On a shaker's tray two microplates stand side by side, and small upright walls between them serve both as the fixed face that springs press them against. Two such walls are used in each machine, 1,200 a year. The tray is 1.5 mm sheet with 9.5 mm round holes at 12 mm pitch, and each wall stands over three holes of one row. The opposing springs are 31.5 mm tall, measured from the tray's top, and a plate may come down slightly off line on either side. Each wall bears about 7 N from a shaking plate, and now and then a 20 N knock at its top. It meets gloved fingers, ethanol and an autoclave at 121 °C. The tray has no room for a wide gap between the plates.

The wall must be thin, stiff and safe to touch. I cut it from 2.5 mm stainless 304 plate, 30 mm wide and 33 mm high, a little taller than the springs, so the plate finds the fixed face first. A 20 N knock at the top gives 660 N mm at the foot, or about 26 MPa across the tenons.

The tray's holes fix it without slots. Three tenons drop into three neighbouring holes. The middle one is 9 mm wide, and with the thickness its diagonal is 9.3 mm, which just enters a 9.5 mm hole. Notches of 3 mm straddle the 2.5 mm webs. The tenons are 2.5 mm long, so 1 mm stands out below the sheet for the weld.

Plates come from both sides, so both faces are ground to a 15° bevel over the top 4 mm, leaving a 0.4 mm land. The upper corners are rounded to 1.5 mm for the fingers.

CAD program (OpenSCAD, mm):

```openscad
// Divider. Lying flat; y = 0 stands on the tray.

$fn = 96;

HOLE_PITCH = 12;
DIVIDER_T = 2.5;
DIVIDER_W = 30;
DIVIDER_H = 33;
TIP_R = 1.5;
DIVIDER_LAND = 0.4;
DIVIDER_BEVEL = 15;
TENON_L = 2.5;
TENON_GAP = 3;

side = (DIVIDER_T - DIVIDER_LAND) / 2;
eps = 0.01;

module outline() {
    difference() {
        hull() {
            translate([-DIVIDER_W / 2, -TENON_L])
                square([DIVIDER_W, TENON_L + DIVIDER_H - TIP_R]);
            for (x = [-1, 1] * (DIVIDER_W / 2 - TIP_R))
                translate([x, DIVIDER_H - TIP_R])
                    circle(r = TIP_R);
        }
        for (x = [-1, 1] * HOLE_PITCH / 2)
            translate([x - TENON_GAP / 2, -TENON_L - eps])
                square([TENON_GAP, TENON_L + eps]);
    }
}

// Wedge that bevels the top edge on the z = 0 face
module bevel() {
    slope = tan(DIVIDER_BEVEL);
    rotate([90, 0, 90])
        linear_extrude(height = 2 * DIVIDER_W, center = true)
            polygon([
                [DIVIDER_H + eps, -eps],
                [DIVIDER_H + eps, side + eps * slope],
                [DIVIDER_H - (side + eps) / slope, -eps]
            ]);
}

difference() {
    linear_extrude(height = DIVIDER_T)
        outline();
    bevel();
    translate([0, 0, DIVIDER_T])
        mirror([0, 0, 1])
            bevel();
}
```
